In the oil-filled brake of a prosthetic knee, this part divides a 22 mm aluminium bore and pushes on the rod with up to 9.5 kN. The rod ends in an M6 thread 9.5 mm long below a shoulder 7.6 mm across, which bears on this part's upper face. Two bought rings ride on it: a PTFE glide ring 2 mm wide on a 17 x 1.8 mm O-ring, which seals 250 bar, and a guide band 4 mm wide and 1.5 mm thick. A return spring, 20.5 mm outside and 17.7 mm inside, presses on the lower face. The part must never touch the bore. Yearly need: 4,000.

The rod's shoulder decides the material. Outside the M6 thread it leaves a contact of only 17 mm², so 9.5 kN presses with about 560 MPa. That would crush aluminium, even 7075. Quenched and tempered 42CrMo4 carries it, and in oil it needs no coating.

Steel would score the aluminium bore, so the body is 21.7 mm across, 0.15 mm clear all round, and only the guide band and glide ring touch the wall. Their grooves, 4.2 and 2.2 mm wide, set the 11 mm height, with a 1.5 mm land between them.

The part is turned from bar, and the thread runs right through. Two 2.5 mm holes in the lower face take a pin spanner. They lie 5.8 mm from the axis, inside the spring, which therefore has a plain ring to sit on.

The part in CadQuery (millimetres):

```python
"""Piston."""

import math
import cadquery as cq


def tan(degrees):
    return math.tan(math.radians(degrees))


def hole(at, d, depth):
    """A hole drilled upward from at, depth to the drill's tip."""
    point = d / 2 / tan(DRILL_POINT / 2)
    return turned((0, 0), (d / 2, 0), (d / 2, depth - point), (0, depth)).translate(at)


SIDES = (-1, 1)
M6 = (6, 1)
DRILL_POINT = 118
LEAD_IN = 0.4
BORE = 22
PISTON_H = 11
BAND_Z, BAND_W, BAND_T = 3.1, 4, 1.5  # the guide band keeps the steel piston off the bore
GLIDE_Z = 7.8
GLIDE_W = 2
GLIDE_ROOT = 8.55


def groove(r, root, z, width):
    """A groove in an outline that runs upward."""
    return [(r, z - width / 2), (root, z - width / 2), (root, z + width / 2), (r, z + width / 2)]


def barrel(r, z0, z1, *grooves, edge=LEAD_IN):
    """A round outline with a lead-in at both ends."""
    return [(r - edge, z0), (r, z0 + edge), *[p for g in grooves for p in groove(r, *g)], (r, z1 - edge), (r - edge, z1)]


PISTON = barrel(BORE / 2 - 0.15, 0, PISTON_H, (BORE / 2 - BAND_T, BAND_Z, BAND_W + 0.2), (GLIDE_ROOT, GLIDE_Z, GLIDE_W + 0.2))
PISTON_HOLES = [(s * 5.8, 0, 0) for s in SIDES]  # for a pin spanner


def turned(*points):
    """A round piece, from its half section in the XZ plane."""
    return cq.Workplane("XZ").polyline(points).close().revolve(360, (0, 0), (0, 1))


piston = turned((M6[0] / 2, 0), *PISTON, (M6[0] / 2, PISTON_H))
for at in PISTON_HOLES:
    piston = piston.cut(hole(at, 2.5, 4))

result = piston
```
